A hand splint carries a swinging palm support along its little finger's edge, and this bracket holds the hinge. Make 100 a year.

Axes: x toward the wrist, y toward the thumb, z up. On the splint, a flat seat centred at (-35, -53.5, 70) faces outward and up, along (0, -0.8, 0.6). It carries a dovetail rail along x: 22 mm long, 7 mm wide at the foot, 9.4 at the head, 1.8 high. At the rail's front end a sprung tongue has a barb 3 mm wide and 1 mm high, ramped for a part arriving from the wrist; its steep face is 1 mm behind the rail's end. Beyond the seat the splint curves down to its edge at z = 57.

The hinge axis runs along x at y = -61.5, z = 57. The support's knuckle there is 13 mm long and 6 mm across, on a fixed spring pin of 2 x 24 mm; both are centred at x = -35. Allow for 50 N at the hinge. Sleeves and skin brush over it, and a workshop must be able to fit it without tools.

Small numbers and an undercut groove point to printed PA12. It stands with the hinge bore upright in the printer, which keeps the bore round.

The body is a rounded leaf about 30 mm wide, which wraps over the splint's edge from the rail down to the hinge and is rounded so as not to catch a sleeve. Under it, a dovetail groove with 0.2 mm play slides onto the rail from the wrist's side. The groove is closed at its rear, which stops the clip, and a pocket takes the barb, which keeps it from sliding back. Past the seat, the leaf stands 0.4 mm off the splint's curve, so that only seat and rail locate it.

A 13.5 mm slot leaves two ears for the pin. The ears stand almost 2 mm proud of the knuckle, and sleeves and skin would catch on square edges there, so ears and the lip above the knuckle are rounded to 1.2 mm along the slot's outside. Their bore is 2 mm, so the spring pin grips in them and the support turns on it. Each ear holds 5.25 mm of pin: 50 / (2 × 5.25 × 2) = 2.4 MPa.

The part in FreeCAD (millimetres):

```python
"""Edge clip."""

import math
import FreeCAD as App
import Part
from FreeCAD import Vector

FIT = 0.25  # between printed pieces that move on each other
HAND = [(-86, -58, 36, 41, 79, 2.8), (-62, -61, 38, 39, 82, 2.8), (-48, -59, 33, 38, 84, 2.8), (-30, -55, 30, 35, 85.5, 2.7),
        (-14, -54, 25, 32, 84.8, 2.6), (2, -56, 19, 28, 82, 2.4), (22, -57.5, 14, 25, 79.2, 2.3)]
HINGE_Y = -61.5
HINGE_Z = 57
PIN_D = 2
KNUCKLE_D = 6
KNUCKLE_L = 13
SLOT_ROUND = 1.2  # on the outer edges of the knuckle's slot, where sleeves and skin brush over
CLIP_X, CLIP_L, CLIP_FLAT = -35, 30, 8.5
CLIP_SEAT = App.Placement(Vector(CLIP_X, -53.5, 70), App.Rotation(Vector(1, 0, 0), Vector(0, 0.6, 0.8), Vector(0, -0.8, 0.6)))
CLIP = App.Placement(Vector(CLIP_X, -46, 77.5), App.Rotation(Vector(0, -0.6, -0.8), Vector(1, 0, 0), Vector(0, -0.8, 0.6)))
CLIP_ROWS = [(-3.5, -6, 8, 0.5, 3, 3), (-2, -8.5, 11, -1, 4.8, 3.5), (3, -11, 13.5, -2, 6.5, 4), (10, -13, 15, -2, 7, 4), (18, -15, 15.5, -3, 6.5, 4),
             (25.5, -15.5, 15.5, -4.5, 5, 4), (29.5, -14.5, 14.5, -3, 3, 4), (31, -13, 13, -1, 1, 4)]
RAIL_W, RAIL_H, RAIL_L, RAIL_FLARE, RAIL_PLAY = 7, 1.8, 22, 1.2, 0.2
DETENT = 1
TONGUE_W = 3


def arch(points, rise):
    """The cubic spline through nine points at even parameters. Rise leads from each end to the pole next to it."""
    first, last = points[0] + rise, points[-1] + rise
    sums = [p * 6 for p in points[1:-1]]
    sums[0] = sums[0] - first * 1.5
    sums[-1] = sums[-1] - last * 1.5
    weights = [3.5, 4, 4, 4, 4, 4, 3.5]
    for i in range(1, 7):
        sums[i] = sums[i] - sums[i - 1] * (1 / weights[i - 1])
        weights[i] -= 1 / weights[i - 1]
    inner = [sums[-1] * (1 / weights[-1])]
    for i in range(5, -1, -1):
        inner = [(sums[i] - inner[0]) * (1 / weights[i]), *inner]
    curve = Part.BSplineCurve()
    curve.buildFromPolesMultsKnots([points[0], first, *inner, last, points[-1]], [4, 1, 1, 1, 1, 1, 1, 1, 4],
                                   [float(k) for k in range(9)], False, 3)
    return curve.toShape()


def section(x, y0, y1, z0, z1, n):
    """The outline across X at x, y0 to y1 wide and z0 to z1 high. n: 2 an ellipse, 3 full, 6 nearly square."""
    y, z, edges = (y0 + y1) / 2, (z0 + z1) / 2, []
    for wide, high in ((y1 - y, z1 - z), (y0 - y, z0 - z)):
        turns = [k * math.pi / 200 for k in range(201)]
        fine = [Vector(x, y + wide * math.copysign(abs(math.cos(t)) ** (2 / n), math.cos(t)), z + high * round(math.sin(t), 9) ** (2 / n)) for t in turns]
        run = [0]
        for a, b in zip(fine, fine[1:]):
            run.append(run[-1] + (b - a).Length)
        points = [fine[0]]
        for k in range(1, 8):
            s = run[-1] * k / 8
            i = sum(r <= s for r in run) - 1
            points.append(fine[i] + (fine[i + 1] - fine[i]) * ((s - run[i]) / (run[i + 1] - run[i])))
        points.append(fine[-1])
        edges.append(arch(points, Vector(0, 0, math.copysign(run[-1] / 8 / 3, high))))
    return Part.Wire(edges)


def hermite(t, h, a, b, p, q):
    """The cubic from a with slope p to b with slope q, over a step h."""
    return (1 + 2 * t) * (1 - t) ** 2 * a + t * (1 - t) ** 2 * h * p + t * t * (3 - 2 * t) * b + t * t * (t - 1) * h * q


def even(rows, count):
    """Rows at even steps, on curves that pass through the given ones and never overshoot them."""
    steps = [math.hypot(b[0] - a[0], max(abs(v - u) for u, v in zip(a[1:5], b[1:5]))) for a, b in zip(rows, rows[1:])]
    rates = [[(v - u) / h for u, v in zip(a, b)] for a, b, h in zip(rows, rows[1:], steps)]
    slopes = [rates[0], *([2 * p * q / (p + q) if p * q > 0 else 0 for p, q in zip(a, b)] for a, b in zip(rates, rates[1:])), rates[-1]]
    out = []
    for i in range(count):
        s, k = i * sum(steps) / (count - 1), 0
        while k < len(steps) - 1 and s > steps[k]:
            s, k = s - steps[k], k + 1
        t, h = s / steps[k], steps[k]
        out.append([hermite(t, h, *column) for column in zip(rows[k], rows[k + 1], slopes[k], slopes[k + 1])])
    return out


def loft(wires):
    """A smooth solid through the wires."""
    return Part.makeLoft(wires, True, False, False, 8)


def placed(shape, placement):
    return shape.transformed(placement.toMatrix())


def prism(points, way):
    """The polygon through the points, extruded along way."""
    return Part.Face(Part.makePolygon([*points, points[0]])).extrude(way)


def block(x0, x1, y0, y1, z0, z1):
    return Part.makeBox(x1 - x0, y1 - y0, z1 - z0, Vector(x0, y0, z0))


def limb(rows, grow=0):
    """The splint's outer shape through the rows."""
    return loft([section(x, y0 - grow, y1 + grow, z0 - grow, z1 + grow, n) for x, y0, y1, z0, z1, n in even(rows, 16)])


def rail(grow):
    """The dovetail that the edge clip slides on."""
    foot, head = RAIL_W / 2 + grow, RAIL_W / 2 + RAIL_FLARE + grow
    outline = [(-foot, -0.1), (foot, -0.1), (head, RAIL_H - 0.4), (head, RAIL_H + grow), (-head, RAIL_H + grow), (-head, RAIL_H - 0.4)]
    dovetail = prism([Vector(-RAIL_L / 2 - CLIP_L, y, z) for y, z in outline], Vector(RAIL_L + CLIP_L, 0, 0))
    return placed(dovetail, CLIP_SEAT)


def detent(grow):
    """The barb on the rail's tongue that holds the clip."""
    half = TONGUE_W / 2 + grow
    outline = [(1 - grow, -0.5), (5, -0.5), (5, grow), (1.8, DETENT + grow), (1 - grow, DETENT + grow)]
    barb = prism([Vector(x - RAIL_L / 2, -half, z + RAIL_H) for x, z in outline], Vector(0, 2 * half, 0))
    return placed(barb, CLIP_SEAT)


def knuckle_room():
    """The slot between the ears. It widens round their outer edges and under the lip above the knuckle, to leave them rounded."""
    half, top, lip, nose = KNUCKLE_L / 2 + FIT, HINGE_Z + KNUCKLE_D / 2 + 4.5, HINGE_Y - 1.5, CLIP_ROWS[-1][0] + 0.2
    rim = [*[(row[0], row[4] + 0.1) for row in even(CLIP_ROWS, 16)[7:]], (nose, -1), (nose, -6)]  # runs just outside the leaf
    rim = [Vector(x, -half, z) for x, z in rim]
    curve = Part.BSplineCurve()
    curve.interpolate(rim)
    sides = Part.makePolygon([rim[-1], Vector(rim[0].x, -half, -6), rim[0]])
    ear = Part.Face(Part.Wire([curve.toShape(), *sides.Edges])).extrude(Vector(0, -5, 0))
    ear = ear.makeFillet(SLOT_ROUND, [e for e in ear.Edges if isinstance(e.Curve, Part.BSplineCurve) and e.CenterOfMass.y > -half - 1])
    other = ear.mirror(Vector(0, 0, 0), Vector(0, 1, 0))

    outline = [(-70, 30), (-50, 30), (-50, top), (lip, top), (lip + 1.05, top + 3), (-70, top + 3)]
    room = prism([Vector(CLIP_X - half - 2, y, z) for y, z in outline], Vector(2 * half + 4, 0, 0))
    corner = Vector(CLIP_X, lip, top)
    room = room.makeFillet(SLOT_ROUND, [e for e in room.Edges if (e.CenterOfMass - corner).Length < 0.01])
    return room.cut(placed(ear, CLIP)).cut(placed(other, CLIP))


def make_edge_clip():
    """A rounded leaf over the splint's edge, with two ears for the hinge pin."""
    plate = limb(HAND, grow=0.4)
    plate = plate.cut(placed(block(-CLIP_L, CLIP_L, -CLIP_FLAT + 0.3, CLIP_FLAT - 0.3, 0.05, 10), CLIP_SEAT))

    clip = placed(loft([section(*row) for row in even(CLIP_ROWS, 16)]), CLIP)
    clip = clip.cut(placed(block(-CLIP_L, CLIP_L, -CLIP_FLAT, CLIP_FLAT, -10, 0.1), CLIP_SEAT))
    clip = clip.cut(plate)
    clip = clip.cut(rail(RAIL_PLAY))
    clip = clip.cut(knuckle_room())
    clip = clip.cut(Part.makeCylinder(PIN_D / 2, 2 * CLIP_L, Vector(CLIP_X - CLIP_L, HINGE_Y, HINGE_Z), Vector(1, 0, 0)))
    clip = clip.cut(detent(RAIL_PLAY))
    return clip.removeSplitter()


result = make_edge_clip()
Part.show(result)
```
